Two hollow blocks trim our pool cleaner under water: one floats, the other holds a weight. Each is made of two halves that meet through a pocket in the frame. This is the half that goes in first; use one design for both places.

Measure from the frame's middle plane. The pocket is 61.3 × 24.3 mm and opens at 17 mm on either side, where the block should lie flush. From there it narrows 1° a side, to 60.75 × 23.75 mm at the ledge. A ledge 2.5 mm thick at the middle leaves an opening of 57.8 × 20.8 mm. The other half is an ABS cup; its cavity is 57.7 × 20.7 mm at the ledge, narrows 0.6° a side and ends 15.2 mm beyond the middle plane.

The weight is a steel bar, 12 × 16 × 30 mm, 45 g, standing across the frame at the block's lower end. It must not rattle under six jolts a second or touch pool water. Depth is up to 3 m. 120,000 a year.

The joint has to be watertight for good and also hold the block in the frame. ABS, injection moulded, can be solvent-cemented to the ABS cup, with no screw or seal.

The outer part fills the pocket and rests on the ledge. From it a skirt 1.3 mm thick passes through the opening and 12 mm into the cup. Once cemented, the two halves clamp the ledge between them. The skirt tapers 0.6°, so it follows the cup's taper and leaves the mould with the core. Both halves stop on the ledge before the tapers touch: 0.05 mm a side stays open, so use a bodied solvent cement, which fills it.

The face is 1.8 mm thick. At 3 m depth, 0.03 MPa on a span of 17 mm stresses it to about 1.4 MPa.

A bulkhead 1.2 mm thick and 10 mm high crosses the floor. It makes a pocket with 0.3 to 0.6 mm round the bar's foot, where the bar is potted in epoxy. In the floating block the pocket stays empty, so one mould serves both.

The model, in CadQuery:

```python
"""Block cap. Its skirt reaches through the frame into the shell. A bulkhead makes a pocket, in which the weighted block's ballast is potted."""

import math
import cadquery as cq

DRAFT, CORE_DRAFT = 1, 0.6
LOOP_W = 34
BLOCK_L, BLOCK_W, BLOCK_ROUND = 61, 24, 1.5
LEDGE_W, LEDGE_T = 1.4, 2.5  # the waist of each block's pocket, gripped between shell and cap
BALLAST_L = 12
BALLAST_BED, BULKHEAD_T, BULKHEAD_H = 0.3, 1.2, 10  # its pocket in the cap
BLOCK_FACE_T, SKIRT_T, SKIRT_LAP = 1.8, 1.3, 12  # the cap's skirt is cemented into the shell over this lap


def slope(length, angle=CORE_DRAFT):
    return length * math.tan(math.radians(angle))


def narrowing(face, top, depth, draft=DRAFT):
    """A face of the XY plane, lifted to top and drawn down by depth, with draft."""
    downward = cq.Plane(origin=(0, 0, top), xDir=(1, 0, 0), normal=(0, 0, -1))
    return cq.Workplane(downward).placeSketch(face).extrude(depth, taper=draft)


def block_face(inset):
    """The outline of a block, moved inward."""
    return (
        cq.Sketch()
        .rect(BLOCK_L - 2 * inset, BLOCK_W - 2 * inset)
        .vertices()
        .fillet(max(BLOCK_ROUND - inset / 2, 0.5))
    )


def block_waist(z):
    """How far the skirt of a block's cap lies inside the block's outline, at z from the frame's middle plane."""
    return LEDGE_W + slope(LOOP_W / 2, DRAFT) + slope(LEDGE_T / 2 - z)


# The inside of the cap: its inset at the skirt's end, the z of that end, and the z of its floor.
end = -LEDGE_T / 2 - SKIRT_LAP
inset = block_waist(end) + SKIRT_T
floor = LOOP_W / 2 - BLOCK_FACE_T

# The ballast lies at the lower end of the cap, on its floor.
ballast_x = inset + slope(floor - end) + BALLAST_BED + (BALLAST_L - BLOCK_L) / 2
bulkhead_x = ballast_x + (BALLAST_L + BULKHEAD_T) / 2 + BALLAST_BED

# Half a block, from the frame's ledge outward
cap = narrowing(block_face(0), LOOP_W / 2, (LOOP_W - LEDGE_T) / 2).faces(">Z").edges().fillet(0.5)

skirt = narrowing(block_face(block_waist(LEDGE_T / 2)), LEDGE_T / 2, LEDGE_T / 2 - end, CORE_DRAFT)
cap = cap.union(skirt).faces("<Z").edges().chamfer(0.4)

room = (
    cq.Workplane("XY", origin=(0, 0, end))
    .placeSketch(block_face(inset))
    .extrude(floor - end, taper=CORE_DRAFT)
)
cap = cap.cut(room)

bulkhead = cq.Sketch().rect(BULKHEAD_T, BLOCK_W - 2 * inset + 1)
cap = cap.union(narrowing(bulkhead, floor, BULKHEAD_H, CORE_DRAFT).translate((bulkhead_x, 0, 0)))

result = cap
```
